- Task: catch coolant spilt while a chiller's reservoir is filled, and keep it out of the cabinet, which holds live parts.
- Heights are from the top face of the filler neck's flange, which is 53 mm across; all diameters share the neck's axis.
- Neck: 45 mm outside, open rim at 17.9 mm, M45 x 3 thread from 8.9 mm up to the rim.
- Cover: sheet steel with an 84 mm hole, top face at 21 mm. It is fitted before this part, which goes in from above.
- Cap: 52 mm across, from 9 to 22 mm, with a rib across its top that rises to 28 mm. Fingers need room round it.
- The reservoir rests on foam, so neck and cover can shift slightly against each other.
- It meets water with ethylene glycol, and a neck as cold as -15 °C.
- 1,500 a year.

A rubber dish can seal on the neck and at the cover without screws, and gives when the two shift. EPDM withstands glycol and stays elastic in the cold.

The hole in its floor is 43.6 mm for a 45 mm neck. Stretched by 1.4 / 43.6 = 3%, it grips the neck, yet can be pushed down over the thread. The floor then rests on the neck's flange.

Once fitted, the dish's edge is at 22 mm, 4.1 mm above the neck's rim. If the user pours too much beside the open neck, the well holds about 50 mL, and the rest runs into the reservoir instead of over the cover.

The wall fills the 84 mm hole at the top, and a lip 4 mm wide and 1 mm thick lies on the cover round it. The lip's underside is moulded at 20 mm, 1 mm below the cover's top face. With both at 21 mm, nothing would press the lip down: if the neck sat any higher on its foam, the lip would lift, and coolant on the cover could creep under it into the cabinet. At 20 mm, the cover bends the floor up by 1 mm, and the floor's grip on the neck pulls the lip down until the neck sits 1 mm too high.

The grip is strong enough for this. In rubber of 3.5 MPa, the stretched floor presses on the neck with about 3.5 × 0.032 / 2.3 × 283 mm² = 14 N, where 2.3 allows for the floor's width. Even wet, with a friction of 0.2, that holds 2.8 N. Bending the floor by 1 mm takes at most 1.8 N, reckoned as a strip 16 mm long, 192 mm wide and clamped at both ends: 12 × 4.7 MPa × 128 mm⁴ / 16³.

Inside, 13 to 14 mm are left round the cap for fingers.

Floor and wall are both 2 mm, so they cure evenly. The wall leans by 4°, which frees it from the mould and guides it into the cover.

The model, in CadQuery:

```python
"""Well."""

import cadquery as cq

TOP = 476
DECK = 332  # top of the deck
NECK_D = 45
WELL_D, WELL_WALL = 84, 2
JACKET = 12
TANK = (184, 212, 108)
TANK_AT = (4, 169, DECK + JACKET)
TANK_TOP = TANK_AT[2] + TANK[2]
FLANGE = 3
LIP_PULL = 1  # the cover holds the lip this much higher than it is moulded, so that the floor pulls it down
WELL_H = TOP - TANK_TOP - FLANGE - LIP_PULL


def turned(*points):
    """A body of revolution about z, from (radius, z) corners."""
    return cq.Workplane("XZ").polyline(points).close().revolve(360, (0, 0, 0), (0, 1, 0))


r, lip, rim, w = WELL_D / 2, NECK_D / 2 - 0.7, WELL_H, WELL_WALL

result = turned((lip, 0), (r - 1.5, 0), (r, rim), (r + 4, rim), (r + 4, rim + 1), (r - w, rim + 1), (r - w - 1.5, w), (lip, w))
```
